- Clamps a ball bearing's inner ring on a gearbox output shaft. The shaft seal also runs on it.
- Datum: the bearing's front face; distances run outward, toward the shaft's end.
- Shaft: M35 × 1.5 thread from 2 to 10 mm; beyond it 32 diameter, so the nut passes over.
- Inner ring: 40 bore, 56.4 outside.
- Seal 40 × 95 × 8 fills 0 to 8 mm. Its sprung lip touches at about 4 mm and ends at 2.6 mm; its dust lip touches near 8 mm.
- Tightened to 60 N m with a pin spanner before the seal goes in.
- Takes 3,350 N of push on the shaft, at up to 800 rpm.
- Wet and dusty outside the seal, grease inside. 3,000 a year.

Making the nut the seal's track puts both in the same 8 mm of length. The lip needs a hard, smooth face that does not rust, so the nut is 42CrMo4, turned from tube, hardened, plunge ground on the track and chromed.

The track is 40 diameter over the 35 thread, a wall of 2.5. It reaches past the dust lip. The 1 mm chamfer at its end starts at 38, too wide for the free sprung lip: DIN 3760 asks for a lead-in from 36.8. So the seal goes on over a thin, greased, tapered sleeve, slipped over the shaft until it covers the chamfer.

A 54 flange bears on the inner ring. It is 2 thick, because the sprung lip ends 2.6 from the bearing. Four 3 mm spanner holes on a 47 circle pass through the flange only, clear of the track.

At 60 N m the thread pulls roughly 60/(0.2 × 0.035) = 8.6 kN, well above the 3,350 N push. Locking compound secures the thread and closes the leak path along it.

The model, in CadQuery:

```python
"""Ring nut. Clamps the bearing's inner ring, at 60 N m, and is the track of the shaft seal.

z = 0 is the nut's outer end, and z runs inward: the bearing's front face is at z = 9.5.
"""

import cadquery as cq

BREAK = 0.3
LEAD_IN = 1
FILLET = 0.5
OUTPUT_SEAL = 40, 95, 8
NUT_THREAD = 35
NUT_L, NUT_FLANGE_D, NUT_FLANGE_T = 9.5, 54, 2
SPANNER_CIRCLE, SPANNER_HOLE_D, SPANNER_HOLES = 47, 3, 4

bore_r, seal_r, flange_r = NUT_THREAD / 2, OUTPUT_SEAL[0] / 2, NUT_FLANGE_D / 2
flange_z = NUT_L - NUT_FLANGE_T

nut = (
    cq.Workplane("XZ")
    .moveTo(bore_r, 0)
    .lineTo(seal_r - LEAD_IN, 0)
    .lineTo(seal_r, LEAD_IN)
    .lineTo(seal_r, flange_z - FILLET)
    .tangentArcPoint((FILLET, FILLET), relative=True)
    .lineTo(flange_r - BREAK, flange_z)
    .lineTo(flange_r, flange_z + BREAK)
    .lineTo(flange_r, NUT_L - BREAK)
    .lineTo(flange_r - BREAK, NUT_L)
    .lineTo(bore_r, NUT_L)
    .close()
    .revolve(360, (0, 0, 0), (0, 1, 0))
)

spanner_holes = (
    cq.Workplane("XY")
    .polarArray(SPANNER_CIRCLE / 2, 0, 360, SPANNER_HOLES)
    .circle(SPANNER_HOLE_D / 2)
    .extrude(NUT_L)
)

result = nut.cut(spanner_holes)
```
